Around the drive board of a flat robot joint, a wall is needed between the back plate and the cover. The plate has a recess 82 mm across and 2.2 mm deep, its floor open over a width of 33 mm on one side, where the motor's leads pass under the wall with their tops 1.7 mm below the plate's face; the 77 mm board stands 0.8 to 2.4 mm above the plate's face and should be open from the side once this part is off. The cover's rim, 95 mm outside with an 82 mm bore 2 mm deep, has to sit 8 mm above the plate's face. Four M3 screws on an 88 mm circle run from the cover into the plate and clamp all three. There is no load beyond that clamping and normal handling, indoors. Output is 500 a year.

A plain ring does this job, and the only real question is how it centres. Each end carries a spigot of 81.9 mm, 1.5 mm high, which enters the plate or the cover with 0.05 mm a side and stops short of the bottom, so the flat faces carry the clamping force. Over the motor's leads it has only 0.2 mm to spare, so it must not grow longer. The bore's end edges are broken by 0.3 mm, because one lies right above those leads and, left sharp, could cut into their insulation.

Both ends are the same. The ring cannot be fitted upside down, and both are turned with one set of dimensions.

It is turned from 6061 tube, which wastes little for a part that is mostly hole, and clear anodised. The 79 mm bore clears the board by 1 mm all round. The outside is 95 mm, flush with the cover. That leaves an 8 mm wall, in which the four 3.4 mm screw holes keep 1.8 mm of metal on the outside.

CAD program (build123d, mm):

```python
"""Spacer ring. The back plate's face is at z = 41, and the cover lies above."""

import math
from typing import NamedTuple
from build123d import *

class Holes(NamedTuple):
    """Like holes that start on the face at height z and run down (way -1) or up (way 1)."""
    at: list
    z: float
    way: int
    d: float
    depth: float
    kind: str = "plain"  # plain, tapped or reamed
    through: bool = True
    sink: tuple = ()  # counterbore: diameter, depth
    fit: str = "H7"  # of a reamed hole


def polar(r, angle):
    return r * math.cos(math.radians(angle)), r * math.sin(math.radians(angle))


def spaced(count, first=0):
    return [first + k * 360 / count for k in range(count)]


def circle_of(r, angles):
    return [polar(r, a) for a in angles]


PITCH = {2: 0.4, 3: 0.5, 4: 0.7}
CLEAR = {2: 2.4, 3: 3.4, 4: 4.5}
TAP_RUN_OUT = 2.5  # pitches drilled past a blind thread
BACK_TOP = 41
CAP_R = 47.5
CAP_SEAM = 49
CAP_CIRCLE = 44
CAP_ANGLES = spaced(4, 45)
CAP_BORE_R = 41
CAP_ROOM_R = 39.5
CAP_SPIGOT = 1.5
SPACER_RING = [  # the bore's end edges are broken, as the motor's leads pass close under one
    (CAP_ROOM_R, BACK_TOP - CAP_SPIGOT, 0.3), (CAP_BORE_R - 0.05, BACK_TOP - CAP_SPIGOT, 0.4), (CAP_BORE_R - 0.05, BACK_TOP), (CAP_R, BACK_TOP, 0.3),
    (CAP_R, CAP_SEAM, 0.3), (CAP_BORE_R - 0.05, CAP_SEAM), (CAP_BORE_R - 0.05, CAP_SEAM + CAP_SPIGOT, 0.4), (CAP_ROOM_R, CAP_SEAM + CAP_SPIGOT, 0.3)]
CAP_SCREWS = circle_of(CAP_CIRCLE, CAP_ANGLES)
SPACER_HOLES = [Holes(CAP_SCREWS, CAP_SEAM, -1, CLEAR[3], CAP_SEAM - BACK_TOP)]


def corners(outline):
    """The outline's points, with each chamfer laid in."""
    points = []
    for k, (r, z, *chamfer_size) in enumerate(outline):
        if not chamfer_size:
            points.append((r, z))
            continue
        for r1, z1, *_ in (outline[k - 1], outline[(k + 1) % len(outline)]):
            share = chamfer_size[0] / math.hypot(r1 - r, z1 - z)
            points.append((r + (r1 - r) * share, z + (z1 - z) * share))
    return points


def half_section(outline):
    with BuildSketch(Plane.XZ) as sketch:
        with BuildLine():
            Polyline(*corners(outline), close=True)
        make_face()
    return sketch.sketch


def drill(*groups):
    for g in groups:
        steps = [(g.d, g.depth)] + ([g.sink] if g.sink else [])
        if not g.through and g.kind == "tapped":
            steps.append((g.d - PITCH[g.d], g.depth + TAP_RUN_OUT * PITCH[g.d]))
        if not g.through and g.kind == "reamed":
            steps.append((round(g.d) - 0.2, g.depth + 0.6))
        for d, depth in steps:
            with Locations(*[(x, y, g.z + g.way * depth / 2) for x, y in g.at]):
                Cylinder(d / 2, depth, mode=Mode.SUBTRACT)


with BuildPart() as part:
    revolve(half_section(SPACER_RING), Axis.Z)
    drill(*SPACER_HOLES)

result = part.part
```
